The front half of a robot's base needs a wall round it. Origin on the ground at the robot's middle, front toward −y.

In plan the base is 540 wide and reaches y = −370, with front corners of 100 radius. The rear half has its own wall, which begins at y = 0.5. Above, another cover's edge is at z = 195. Leave 1 mm seams.

Steel stops stand behind the wall to take bumps: at y = −366.5 for 70 mm either side of the middle, and at x = ±266.5 near y = −110. The drive wheels' hubs reach x = ±258. The front casters, as they swing and rock, reach x = ±261 and y = −364. A foam bumper, 21 high, is stuck on round the front at z = 80, and its 4 mm lead goes inside at the middle, through a notch in the steel stop, 20 wide and open upward from z = 70. Brackets and straps bonded inside the wall hold it, so it needs no screw holes.

The robot crosses 10 mm sills and 1 in 12 ramps. It gets kicked, mopped and wiped. We build 200 a year.

The wall is upright everywhere and curves only at two corners, so it starts as one flat strip. I rout it from 3 mm ABS in the final colour, as a laser would melt the edge and give off hydrogen cyanide, and bend it hot over a form of 97 mm radius. No vacuum forming tool or paint is needed, and the smooth face suits the bumper's adhesive.

With 3 mm of wall the inside lies at x = ±267 and y = −367, half a millimetre from the steel stops. At a stop, a bump bends the plastic by that much and then goes into the chassis. Between the stops and at the corners, the wall gives further. The wheels' hubs keep 9 mm, and the casters 6 at the sides and 3 in front.

The lower edge is at z = 44, well above a 10 mm sill. The upper one is at 194, 1 mm under the next cover, and the sides end at y = −0.5 for the same seam at the rear.

One 8 mm hole at z = 80 lets the bumper's lead in, hidden behind the bumper itself.

CAD program (FreeCAD, mm):

```python
"""Front skirt."""

import math

import FreeCAD as App
import Part
from FreeCAD import Vector

HALF_W, HALF_L, CORNER = 270, 370, 100
WALL = 3
SEAM = 0.5
SKIRT_Z = 44
SKIRT_TOP = 194
BUMPER_Z = 80


def wall_line(radius):
    """One face of the wall in plan, from the left seam round both corners to the right seam."""
    x, y = HALF_W - CORNER, CORNER - HALF_L  # centre of the right corner
    m = radius * math.sqrt(0.5)
    a = Vector(-x - radius, -SEAM, SKIRT_Z)
    b = Vector(-x - radius, y, SKIRT_Z)
    c = Vector(-x, y - radius, SKIRT_Z)
    d = Vector(x, y - radius, SKIRT_Z)
    e = Vector(x + radius, y, SKIRT_Z)
    f = Vector(x + radius, -SEAM, SKIRT_Z)
    edges = [
        Part.LineSegment(a, b).toShape(),
        Part.Arc(b, Vector(-x - m, y - m, SKIRT_Z), c).toShape(),
        Part.LineSegment(c, d).toShape(),
        Part.Arc(d, Vector(x + m, y - m, SKIRT_Z), e).toShape(),
        Part.LineSegment(e, f).toShape(),
    ]
    return edges, a, f


def skirt_wall(top):
    """Half of the base's wall, bent hot round both corners."""
    outer, outer_left, outer_right = wall_line(CORNER)
    inner, inner_left, inner_right = wall_line(CORNER - WALL)
    right_end = Part.LineSegment(outer_right, inner_right).toShape()
    left_end = Part.LineSegment(inner_left, outer_left).toShape()
    section = Part.Wire([*outer, right_end, *inner[::-1], left_end])
    return Part.Face(section).extrude(Vector(0, 0, top - SKIRT_Z))


skirt = skirt_wall(SKIRT_TOP)
lead = Part.makeCylinder(8 / 2, 2 * HALF_L, Vector(0, 0, BUMPER_Z), Vector(0, -1, 0))
skirt = skirt.cut(lead)  # the bumper's lead

result = skirt
Part.show(result)
```
